- Fixed foot of a SCARA arm: carries the shoulder drive and lets all leads in. Dry, indoors; 600 a year.
- Datum: table face under the shoulder axis, z up, rear at −x.
- Table: M8 at x 22 and −128, y ±75; 6 mm dowels at (−113, −75) and (7, 75). Rear upright: M8 at y ±75, z 35 and 155; 6 mm dowels at y −75, z 140 and y 75, z 50.
- Drive: 88 mm spigot under a face at z 151; twelve M4 on a 102 circle, from 15°; 4 mm dowel at (51, 0). Above the face it is 110 across; its 60 mm square motor hangs to z 42.
- The arm sweeps at z 188. A 5 mm key beside the drive sets its zero.
- On top, at x −127: conduit thread M32 × 1.5 at y 0, M10 stop posts at y ±36.
- Rear panel 122 × 162, centred at z 95. Bottom plate 187 × 111, centred at x −45.
- Behind the rear panel, at z 160: two M4 earth screws at y ±5.5, on bare metal, and two M4 screws at y ±17 for the tie plate, to which the leads are tied.
- Rating plate 74 × 45 on the −y side, centred at x −62, z 42, on four 2 mm pins.
- Load: 380 N m tipping, 98 N m about the axis.
- Table space: 250 × 200.

The base is a hollow box with a precise seat on top and openings behind and below. Sand-cast A356 suits that at 600 a year: one core forms the room, and the rear and bottom openings support it. The mould parts at y = 0, so foot and rear flange taper to both sides.

Walls are 6.5 mm and the roof 9 mm. The deck under the drive is 16 mm, because the M4 holes go 10 mm deep. The roof grows to 15 mm at the M10 stop posts. Tipping puts about 380/0.16 = 2.4 kN on two M8, which the 16 mm foot takes on spot faces.

The 88 mm bore centres the drive; the 111 mm pocket above it only clears the 110 mm body. A collar rises to z 185, 3 mm under the arm, and swings out round a pad with the key's slot. Rear panel and bottom plate lie in milled recesses. The outside is powder coated, with seats and earth pad masked.

The model, in build123d:

```python
"""Base."""

import math
from collections import namedtuple
from functools import cache
from build123d import *

def tan(angle):
    return math.tan(math.radians(angle))


def polar(r, angle, about=(0, 0)):
    return (about[0] + r * math.cos(math.radians(angle)), about[1] + r * math.sin(math.radians(angle)))


def circle_of(diameter, count, first=0, about=(0, 0)):
    return [polar(diameter / 2, first + 360 * k / count, about) for k in range(count)]


def both_sides(*points):
    return [(x, side * y) for x, y in points for side in (1, -1)]


def mirrored(corners):
    """Corners of the +y side, continued round the -y side."""
    return [*corners, *((x, -y, *radius) for x, y, *radius in corners[::-1] if y)]


def carried(points, about, angle):
    """Points of a piece that stands at "about", turned by angle."""
    return [polar(v, angle + 90, polar(u, angle, about)) for u, v in points]


ARM_Z = 188
PITCH = {2.5: 0.45, 3: 0.5, 4: 0.7, 5: 0.8, 10: 1.5, 32: 1.5}
CLEARANCE = {2.5: 2.9, 3: 3.4, 4: 4.5, 5: 5.5, 8: 9, 10: 10.5}
DRILL_POINT = 140
LEAD_IN = 0.5
STOCK = 2
ROOT_R = 3
DOWEL = 4
DOWEL_HOLE = 8
ZERO_KEY = 5
Tapped = namedtuple("Tapped", "points size depth through", defaults=[False])
Reducer = namedtuple("Reducer", "outside output height ring flange cup fixed_circle fixed_screw output_circle output_screw pilot flange_ring output_ring")
SIZE_25 = Reducer(110, 85, 33, 22, 3.5, 62, 102, 4, 77, 4, 66, 88, 66)  # hat-type strain wave unit, size 25
FIXED_SCREWS = 12
OUTPUT_RECESS = 2
BASE_REAR, BASE_FRONT, BASE_WIDTH, BASE_TOP, FOOT_T, FOOT_R, FLANGE_R = -158, 68, 170, 181, 16, 45, 8
BODY_R, BODY_DRAFT, BODY_EDGE, BODY_FILLET = 67, 1, 5, 3
COLLAR_R, COLLAR_H = 57, 4
ZERO_PAD_W, ZERO_PAD_Y, ZERO_PAD_SLOT = 12, 63, 3
FOOT_HOLES, FOOT_DOWELS = both_sides((22, 75), (-128, 75)), [(-113, -75), (7, 75)]  # 150 x 150 for M8
WALL_HOLES, WALL_DOWELS = [(y, z) for y in (-75, 75) for z in (35, 155)], [(-75, 140), (75, 50)]  # 150 x 120 for M8
MOUNT_DOWEL = 6
SEAT_D, SEAT_T = 16.5, 15.5  # spot faces for ISO 7089 M8 washers
BASE_WALL, BASE_ROOF, BASE_DECK, ROOM_REAR = 6.5, 9, 14, -141
J1_REDUCER_Z = ARM_Z + OUTPUT_RECESS - SIZE_25.height
ADAPTER_RIM = 6
ADAPTER_SPIGOT = 88
J1_SEAT_Z, J1_POCKET = J1_REDUCER_Z - ADAPTER_RIM, SIZE_25.outside + 1
J1_THREADS = Tapped(circle_of(SIZE_25.fixed_circle, FIXED_SCREWS, 15), 4, 8.2)
J1_DOWEL = (SIZE_25.fixed_circle / 2, 0)  # it clocks adapter and reducer in the base
CONDUIT_X = -127
CONDUIT_THREAD = 32
CONDUIT_TAP = Tapped([(CONDUIT_X, 0)], CONDUIT_THREAD, 13.5)
BUFFERS = both_sides((CONDUIT_X, 36))
STOP_BOLT = 10
STOP_PAD = 15
PANEL_Z, PANEL_W, PANEL_H, PANEL_R, PANEL_SINK, PANEL_GAP = 95, 122, 162, 5, 3, 0.6
PANEL_THREADS = Tapped([(x, y) for x in (-56.5, 56.5) for y in (-76.5, 0, 76.5)], 4, 7.2)
PANEL_OPENING = (100, 142, 8)
RATING_X = -62
RATING_Z = 42
RATING_T = 0.8
RATING_PIN = 2
RATING_PINS = both_sides((-32.5, 18.5), (32.5, 18.5))
BOTTOM_X, BOTTOM_SIZE, BOTTOM_SINK, BOTTOM_OPENING = -45, (188, 112, 12), 5, (166, 88, 10)
BOTTOM_THREADS = Tapped(both_sides((-75, 50), (0, 50), (75, 50)), 4, 7.2)
EARTH_TAB, EARTH_PAD, EARTH_PAD_AT, EARTH_SINK, EARTH_THREADS = (48, 24, 4), (62, 18, 5.5), (0, 63), 9, [(-5.5, 65), (5.5, 65)]  # in the rear opening
TIE_PLATE_SCREWS = [(-17, 65), (17, 65)]  # beside the earth screws


def chamfered(profile):
    """The corners of a profile; a third number chamfers that corner."""
    out = []
    for k, (r, z, *size) in enumerate(profile):
        here = Vector(r, z)
        cuts = [here + (Vector(*profile[j % len(profile)][:2]) - here).normalized() * size[0] for j in (k - 1, k + 1)] if size else [here]
        out += [(p.X, p.Y) for p in cuts]
    return out


def outline(corners):
    """A polygon; a third number rounds that corner."""
    with BuildSketch() as sketch:
        with BuildLine():
            Polyline([c[:2] for c in corners], close=True)
        make_face()
        for x, y, *radius in corners:
            if radius:
                fillet(sketch.vertices().sort_by_distance((x, y, 0))[0], radius[0])
    face = sketch.face()
    return face if face.normal_at().Z > 0 else -face


def spun(profile):
    """A solid of revolution about z, from its (r, z) corners."""
    return Solid.revolve(Plane.XZ * outline(chamfered(profile)), 360, Axis.Z)


def tube(bore, outside, low, high):
    return spun([(bore / 2, low), (outside / 2, low), (outside / 2, high), (bore / 2, high)])


def rounded(width, height, radius, at=(0, 0)):
    return Pos(*at) * outline([(x * width / 2, y * height / 2, radius) for x, y in ((1, 1), (-1, 1), (-1, -1), (1, -1))])


def level(z):
    return Plane.XY.offset(z)


def under(z):
    """A face that looks down; its y runs against the piece's."""
    return Plane((0, 0, z), x_dir=(1, 0, 0), z_dir=(0, 0, -1))


def sink(tool, points, plane):
    with Locations(*[plane.location * Pos(*p) for p in points]):
        add(tool, mode=Mode.SUBTRACT)


def drill(points, diameter, depth, plane, point_angle=None):
    point = diameter / 2 / tan(point_angle / 2) if point_angle else 0
    sink(spun([(0, 0), (diameter / 2, 0), (diameter / 2, -depth), (0, -depth - point)]), points, plane)


def bore(points, diameter, depth, plane):
    """A seat with its lead-in."""
    r = diameter / 2
    sink(spun([(0, 0), (r + LEAD_IN, 0), (r, -LEAD_IN), (r, -depth), (0, -depth)]), points, plane)


def core_depth(holes):
    return holes.depth + 1.5 * PITCH[holes.size] + 0.2


def tap(holes, plane):
    drill(holes.points, holes.size, holes.depth, plane)
    if not holes.through:
        drill(holes.points, holes.size - PITCH[holes.size], core_depth(holes), plane, DRILL_POINT)


def zero_slot(x, start, plane, depth):
    """A slot for the key that sets a joint's zero; it runs out toward +y."""
    with BuildSketch(plane.shift_origin((x, start + 20, plane.origin.Z)), mode=Mode.PRIVATE) as sketch:
        SlotOverall(40, ZERO_KEY, rotation=90)
    extrude(sketch.sketch, -depth, mode=Mode.SUBTRACT)


def moved(holes, about):
    return holes._replace(points=carried(holes.points, about, 0))


REAR_FACE = Plane((BASE_REAR, 0, PANEL_Z), x_dir=(0, -1, 0), z_dir=(-1, 0, 0))
RATING_FACE = Plane((RATING_X, -BODY_R + (RATING_Z - FOOT_T) * tan(BODY_DRAFT), RATING_Z), x_dir=(1, 0, 0), z_dir=(0, -1, tan(BODY_DRAFT)))


def on_rear(points):
    return [(-y, z - PANEL_Z) for y, z in points]


def body_radius(z):
    return BODY_R - (z - FOOT_T) * tan(BODY_DRAFT)


def round_nosed(half_section, rear):
    """A body that is round about J1 in front, and straight behind it."""
    with BuildPart() as body:
        revolve(Plane.YZ * outline([(-y, *rest) for y, *rest in half_section]), Axis.Z, 180)
        extrude(Plane.YZ * outline([c for c in half_section if c[0]] + [(-y, *rest) for y, *rest in half_section[::-1] if y]), rear)
    return body.part


@cache
def base_outside():
    """Foot, wall flange and body as cast. The mould parts at y = 0, so foot and flange taper toward both sides."""
    half, lean = BASE_WIDTH / 2, BASE_WIDTH / 2 * tan(BODY_DRAFT)

    def angle_section(y, grow):
        rear, low, face, top = BASE_REAR - STOCK - grow, -STOCK - grow, BASE_REAR + FOOT_T + grow, FOOT_T + grow - 0.3
        return Plane.XZ.offset(-y) * outline([(rear, low), (BASE_FRONT + 9, low), (BASE_FRONT + 9, top), (face, top), (face, BASE_TOP + 9), (rear, BASE_TOP + 9)])

    with BuildPart() as base:
        loft([angle_section(-half, 0), angle_section(0, lean), angle_section(half, 0)], ruled=True)
        toe = BODY_R + BODY_FILLET
        add(round_nosed([(0, 8), (toe + 1, 8), (toe + 1, FOOT_T - 1), (body_radius(FOOT_T + 0.6), FOOT_T + 0.6, BODY_FILLET + 1),
                         (body_radius(BASE_TOP), BASE_TOP, BODY_EDGE), (0, BASE_TOP)], BASE_REAR + 4))
        face = BASE_REAR + FOOT_T
        corner = [(-3, face + 7), (-0.6, face + 7), (0.3, face + 0.7, BODY_FILLET), (7, face - 0.5), (7, face - 4), (-3, face - 4)]
        for side in (1, -1):
            blend = [outline([(x, side * (body_radius(z) + y), *r) for y, x, *r in corner]) for z in (9, BASE_TOP - BODY_EDGE)]
            loft([level(9) * blend[0], level(BASE_TOP - BODY_EDGE) * blend[1]])
        extrude(level(-9) * outline(mirrored([(BASE_FRONT + 0.7, 0), (BASE_FRONT - 0.8, half, FOOT_R), (BASE_REAR - 9, half)])), BASE_TOP + 20, mode=Mode.INTERSECT)
        extrude(Plane.YZ * outline([(-half, -9), (half, -9), (half, BASE_TOP, FLANGE_R), (-half, BASE_TOP, FLANGE_R)]), 200, both=True, mode=Mode.INTERSECT)
    return base.part


def base_top():
    return base_outside().faces().filter_by(Plane.XY).sort_by(Axis.Z)[-1]


def zero_pad(top):
    """The lug beside the collar that carries the slot for J1's zero."""
    with BuildPart() as pad:
        low = BASE_TOP - BODY_EDGE
        extrude(Plane.XZ.offset(-ZERO_PAD_Y) * rounded(ZERO_PAD_W, top - low, 0.5, (0, (top + low) / 2)), ZERO_PAD_Y - J1_POCKET / 2 + STOCK, taper=-BODY_DRAFT)
    return pad.part


def collar_outline():
    """It swings out round the zero pad."""
    with BuildSketch() as sketch:
        Circle(COLLAR_R)
        with Locations((0, ZERO_PAD_Y - 4)):
            Circle(ZERO_PAD_W / 2 + 2)
        fillet(sketch.vertices().filter_by_position(Axis.Y, COLLAR_R - 5, COLLAR_R), 9)
    return sketch.face()


def base_collar():
    with BuildPart() as collar:
        extrude(level(BASE_TOP) * rounded(-3 * BASE_REAR, BASE_WIDTH, 1), -1)
        extrude(level(BASE_TOP) * collar_outline(), 2 * COLLAR_H)
        fillet(collar.faces().filter_by(Plane.XY).sort_by(Axis.Z)[1].inner_wires()[0].edges(), COLLAR_H)
        extrude(base_top(), COLLAR_H, mode=Mode.INTERSECT)
    return collar.part


def rear_opening():
    """A tab for the earth screws and the tie plate hangs from its top."""
    with BuildSketch() as sketch:
        add(rounded(*PANEL_OPENING))
        add(rounded(*EARTH_TAB, (0, PANEL_OPENING[1] / 2)), mode=Mode.SUBTRACT)
        fillet(sketch.vertices().group_by(Axis.Y)[-1].filter_by_position(Axis.X, -EARTH_TAB[0] / 2 - 1, EARTH_TAB[0] / 2 + 1), ROOT_R)
    return sketch.face()


@cache
def base_room():
    """The core: the room inside, with the three openings."""
    roof, deck = BASE_TOP - BASE_ROOF, J1_SEAT_Z - BASE_DECK - STOCK
    with BuildPart() as room:
        add(round_nosed([(0, FOOT_T), (body_radius(FOOT_T) - BASE_WALL, FOOT_T, 4), (body_radius(roof) - BASE_WALL, roof, 4), (0, roof)], ROOM_REAR))
        fillet(room.faces().sort_by(Axis.X)[0].edges(), 3)
        step = -J1_POCKET / 2 - BASE_WALL
        extrude(Plane.XZ * outline([(step - 9, BASE_TOP), (step - 9, roof + 0.5), (step, roof - 0.5, 4), (step, deck, 6), (BODY_R, deck), (BODY_R, BASE_TOP)]), BODY_R, both=True, mode=Mode.SUBTRACT)
        for x, y in BUFFERS:
            extrude(level(BASE_TOP - STOP_PAD) * rounded(40, 50, 10, (x - 9, y + math.copysign(14, y))), STOP_PAD - BASE_ROOF + 1, taper=-25, mode=Mode.SUBTRACT)
        extrude(level(FOOT_T + 5) * rounded(*BOTTOM_OPENING, (BOTTOM_X, 0)), -FOOT_T - 15)
        extrude(REAR_FACE.offset(10) * rear_opening(), BASE_REAR - ROOM_REAR - 15)
        add(tube(0, ADAPTER_SPIGOT - 2 * STOCK, deck - 5, BASE_TOP))
        r, floor = J1_POCKET / 2 - STOCK, J1_SEAT_Z + STOCK
        revolve(Plane.XZ * outline([(0, floor), (r, floor, ROOT_R), (r, BASE_TOP + 15), (0, BASE_TOP + 15)]), Axis.Z)
    return room.part


with BuildPart() as base:
    add(base_outside())
    split(bisect_by=Plane.XY)
    split(bisect_by=Plane.YZ.offset(BASE_REAR))
    add(base_collar())
    add(zero_pad(BASE_TOP + 2 * COLLAR_H))
    split(bisect_by=level(BASE_TOP + COLLAR_H), keep=Keep.BOTTOM)
    add(base_room(), mode=Mode.SUBTRACT)
    bore([(0, 0)], J1_POCKET, BASE_TOP + COLLAR_H - J1_SEAT_Z, level(BASE_TOP + COLLAR_H))
    bore([(0, 0)], ADAPTER_SPIGOT, BASE_DECK + STOCK, level(J1_SEAT_Z))
    tap(J1_THREADS, level(J1_SEAT_Z))
    drill([J1_DOWEL], DOWEL, DOWEL_HOLE, level(J1_SEAT_Z), DRILL_POINT)
    zero_slot(0, J1_POCKET / 2 - ZERO_KEY, level(BASE_TOP + COLLAR_H), ZERO_PAD_SLOT)
    drill(CONDUIT_TAP.points, CONDUIT_THREAD, CONDUIT_TAP.depth, level(BASE_TOP))
    drill(CONDUIT_TAP.points, CONDUIT_THREAD - PITCH[CONDUIT_THREAD], core_depth(CONDUIT_TAP), level(BASE_TOP))
    drill(BUFFERS, STOP_BOLT, STOP_PAD + 1, level(BASE_TOP))
    extrude(rounded(*BOTTOM_SIZE, (BOTTOM_X, 0)), BOTTOM_SINK, mode=Mode.SUBTRACT)
    tap(moved(BOTTOM_THREADS, (BOTTOM_X, 0)), under(BOTTOM_SINK))
    drill(FOOT_HOLES, CLEARANCE[8], FOOT_T + 1, level(FOOT_T + 1))
    drill(FOOT_HOLES, SEAT_D, 2 * FOOT_T, level(SEAT_T + 2 * FOOT_T))
    drill(FOOT_DOWELS, MOUNT_DOWEL, FOOT_T + 1, level(FOOT_T + 1))
    extrude(REAR_FACE * rounded(PANEL_W + 2 * PANEL_GAP, PANEL_H + 2 * PANEL_GAP, PANEL_R + PANEL_GAP), -PANEL_SINK, mode=Mode.SUBTRACT)
    tap(PANEL_THREADS, REAR_FACE.offset(-PANEL_SINK))
    extrude(REAR_FACE * rounded(*EARTH_PAD, EARTH_PAD_AT), -EARTH_SINK, mode=Mode.SUBTRACT)
    drill(EARTH_THREADS, 4, ROOM_REAR - BASE_REAR + 1, REAR_FACE)
    drill(TIE_PLATE_SCREWS, CLEARANCE[4], ROOM_REAR - BASE_REAR + 1, REAR_FACE)
    drill(on_rear(WALL_HOLES), CLEARANCE[8], FOOT_T + 1, REAR_FACE)
    drill(on_rear(WALL_HOLES), SEAT_D, 2 * FOOT_T, REAR_FACE.offset(-SEAT_T))
    drill(on_rear(WALL_DOWELS), MOUNT_DOWEL, FOOT_T + 1, REAR_FACE)
    drill(RATING_PINS, RATING_PIN, RATING_T + 5, RATING_FACE.offset(RATING_T), 118)

result = base.part
```
